Five copper bars, which share out a 230/400 V supply, are carried by this part under the steel roof of a power unit. From its centre on the roof, M5 weld studs 12 mm long stand at x ±109 mm; each has a flange 6.5 mm across and 1 mm high, with a little weld round it. The bars are 0.8 mm thick and 18 mm wide, and 62, 20, 20, 20 and 62 mm long in that order. Each is clamped at its centre with a ring terminal by an M5 x 10 screw, and must not turn as the screw is tightened. Tabs run out 13 mm from one long edge of every bar. Live metal must stay 3 mm from the roof. The free space is 250 mm long, 40 mm wide and 35 mm high, and the yearly number is 4,000.

PA6-GF30 V0 insulates, resists fire and stays stiff, and one two-plate mould forms the whole base. Threads cut in plastic would creep under an M5 screw, so five 8 mm seats take brass inserts, placed in the mould. The inserts stand 0.5 mm above the deck, so the screws clamp metal on metal.

The deck is 13 mm high. Each seat ends 4 mm from the roof, closed by 2 mm of plastic, which keeps the 3 mm distance.

Six barriers, 2 mm thick, divide the deck. They leave each bar 0.4 mm of play in length, so it can hardly turn, and they rise 6.7 mm above the bars to part the poles. The deck is 26 mm wide, so the tabs overhang it.

The underside is cored to walls of about 2 mm to limit sink. The feet are 3.5 mm thick with 6 mm holes, and a recess 8 mm wide and 1.5 mm deep clears each stud's flange and weld.

The model, in CadQuery:

```python
"""Terminal base, drawn upside down: z = 0 is the face on the roof, and +z points down from it."""

import cadquery as cq

ROOT_R = 0.4
INSERT_D = 8
INSERT_L = 9.5
INSERT_PROUD = 0.5
TAB_PITCH = 10.5
BAR_END = 0.5
BASE_W, DECK_H, BASE_WALL, BASE_DRAFT = 26, 13, 2, 1
BARRIER_T, BARRIER_H, BAR_PLAY = 2, 8, 0.4
FOOT_L, FOOT_T, FOOT_HOLE = 18, 3.5, 6
RECESS_D, RECESS_H = 8, 1.5  # clears the flange and the weld of a stud
POLE_TABS = (6, 2, 2, 2, 6)  # PE, L3, L2, L1, N
BAYS = [n * TAB_PITCH - 2 * BAR_END + BAR_PLAY + BARRIER_T for n in POLE_TABS]
BARRIER_X = [sum(BAYS[:i]) - sum(BAYS) / 2 for i in range(len(BAYS) + 1)]
POLE_X = [x + bay / 2 for x, bay in zip(BARRIER_X, BAYS)]
INSERT_AT = [(x, 0, DECK_H + INSERT_PROUD) for x in POLE_X]  # moulded in, proud so that the screws clamp metal alone
BASE_L = sum(BAYS) + 2 * BARRIER_T
FOOT_X = (BASE_L + FOOT_L) / 2


def rounded_rect(length, width, radius):
    return cq.Sketch().rect(length, width).vertices().fillet(radius)


def edges_at(z):
    """Edges at height z within the outline of the deck."""
    return cq.selectors.BoxSelector(
        (-BASE_L / 2, -BASE_W / 2, z - 0.01), (BASE_L / 2, BASE_W / 2, z + 0.01)
    )


under_deck = DECK_H - BASE_WALL
base = (
    cq.Workplane("XY")
    .box(BASE_L + 2 * FOOT_L, BASE_W + BASE_WALL, FOOT_T, centered=(True, True, False))
    .edges("|Z")
    .fillet(2 * BASE_WALL)
    .faces(">Z")
    .workplane(origin=(0, 0, FOOT_T))
    .rarray(2 * FOOT_X, 1, 2, 1)
    .hole(FOOT_HOLE)
)
deck = (
    cq.Workplane("XY")
    .placeSketch(rounded_rect(BASE_L, BASE_W, BASE_WALL / 2))
    .extrude(DECK_H, taper=BASE_DRAFT)
)
base = base.union(deck).edges(edges_at(FOOT_T)).fillet(2 * ROOT_R)

barriers = (
    cq.Workplane("XY", origin=(0, 0, DECK_H))
    .pushPoints([(x, 0) for x in BARRIER_X])
    .placeSketch(rounded_rect(BARRIER_T, BASE_W - BASE_WALL / 2, BARRIER_T / 4))
    .extrude(BARRIER_H, taper=BASE_DRAFT)
)
cavity = (
    cq.Workplane("XY")
    .placeSketch(rounded_rect(BASE_L - 2 * BASE_WALL, BASE_W - 2 * BASE_WALL, BASE_WALL / 2))
    .extrude(under_deck, taper=BASE_DRAFT)
)
bosses = (  # closed bosses keep the inserts from the chassis
    cq.Workplane("XY", origin=(0, 0, under_deck))
    .pushPoints([(x, 0) for x in POLE_X])
    .circle(INSERT_D / 2 + BASE_WALL)
    .extrude(INSERT_PROUD - INSERT_L, taper=BASE_DRAFT)
)
base = (
    base.union(barriers)
    .cut(cavity)
    .union(bosses)
    .edges(edges_at(under_deck))
    .fillet(2 * ROOT_R)
)

recesses = (
    cq.Workplane("XY")
    .rarray(2 * FOOT_X, 1, 2, 1)
    .circle(RECESS_D / 2)
    .extrude(RECESS_H)
)
inserts = (
    cq.Workplane("XY")
    .pushPoints(INSERT_AT)
    .circle(INSERT_D / 2)
    .extrude(-INSERT_L)
)

result = base.cut(recesses).cut(inserts)
```
